To change the pitch of a two-blade tail rotor, a sleeve slides along its shaft while turning with it at 6,880 rpm, and a cross-piece on the sleeve must pass the motion to two links, one for each blade. From the shaft's axis, each link's eye is 4 mm thick, centred 14.5 mm out along its blade and 14 mm to the side, the second one half a turn from the first; the eyes swing on bushes held by M3 screws along the blade's direction. The sleeve offers a 7.97 mm diameter over 6 mm of length, above a 10 mm collar. A stalled servo loads each link with about 33 N, and 60 yokes are needed a year.

At 6,880 rpm balance matters more than the 33 N load. The yoke therefore has two equal arms, each the other turned by half a turn, so its centre of mass stays on the shaft's axis.

Each arm ends in a flat face 12.4 mm out, which leaves 0.1 mm beside the link's eye. An M3 thread runs through the arm behind it, 14 mm to the side, and takes the bush's screw.

The yoke is 6 mm thick, as long as its seat on the sleeve. The bore is 8 mm with a lead-in, so 0.03 mm remains for retaining compound, and the collar sets the height. No clamp or set screw adds mass on one side. The 0.3 mm lead-in is on the underside, where the sleeve enters. On the top face it would be of no use, since a yoke turned over would hold its arms on the wrong side of the blades.

7075-T6 keeps the turning mass low and holds small threads well. The profile is milled in two set-ups with rounded inside corners, then the arms are tapped in a jig. The 3.2 mm radius at the foot of each arm and the 3.5 mm corner next to it take 5.9 mm of an edge that is 6 mm long. A 4 mm corner would need 6.4 mm in all, and leave a hairline slit that no cutter can follow.

The part in build123d (millimetres):

```python
"""Slider yoke. The shaft runs along z, with the sleeve's collar under the yoke, and the blades lie along x; z = 0 is halfway up the yoke."""

import math
from build123d import *

X = Vector(1, 0, 0)
Z = Vector(0, 0, 1)
SIDES = (-1, 1)  # the two arms
LEAD_IN = 0.3
EYE_T = 4
TAIL_LUG = 14.5
TAIL_ARM = 14


def sin(degrees):
    return math.sin(math.radians(degrees))


def tan(degrees):
    return math.tan(math.radians(degrees))


def outline(points):
    """A face through corners (x, y) or (x, y, radius)."""
    corners = []
    for k, point in enumerate(points):
        here, before, after = (Vector(*p[:2]) for p in (point, points[k - 1], points[(k + 1) % len(points)]))
        if len(point) == 2:
            corners.append([here])
            continue
        u, v = (before - here).normalized(), (after - here).normalized()
        half = u.get_angle(v) / 2
        reach = point[2] / tan(half)
        corners.append([here + u * reach, here + (u + v).normalized() * (point[2] / sin(half) - point[2]), here + v * reach])
    edges = [Edge.make_three_point_arc(*c) for c in corners if len(c) == 3]
    edges += [Edge.make_line(a[-1], b[0]) for a, b in zip(corners, corners[1:] + corners[:1]) if (a[-1] - b[0]).length > 1e-6]
    face = Face(Wire(edges))
    return face if face.normal_at().Z > 0 else -face


def pad(face, z0, z1, mode=Mode.ADD):
    extrude(Pos(0, 0, z0) * face, z1 - z0, dir=Z, mode=mode)


def boss(d, at, way, length, mode=Mode.ADD):
    add(Solid.make_cylinder(d / 2, length, Plane(Vector(at), z_dir=way)), mode=mode)


def hole(d, at, way, depth):
    boss(d, at, way, depth, Mode.SUBTRACT)


def seat(d, at, way, depth):
    """A bore with a lead-in."""
    hole(d, at, way, depth)
    add(Solid.make_cone(d / 2 + LEAD_IN, d / 2, LEAD_IN, Plane(Vector(at), z_dir=way)), mode=Mode.SUBTRACT)


face = TAIL_LUG - EYE_T / 2 - 0.1
with BuildPart() as yoke:
    half = [(7, 5, 3.2), (face, TAIL_ARM - 4.5), (face, TAIL_ARM + 3.5), (2, TAIL_ARM + 3.5, 2), (-1, 7, 3.2), (-7, 7, 3.5)]
    pad(outline(half + [(-p[0], -p[1], *p[2:]) for p in half]), -3, 3)
    seat(8, (0, 0, -3), Z, 6)  # the sleeve enters from below
    for side in SIDES:
        hole(3, (side * face, side * TAIL_ARM, 0), X * -side, 14)

result = yoke.part
```
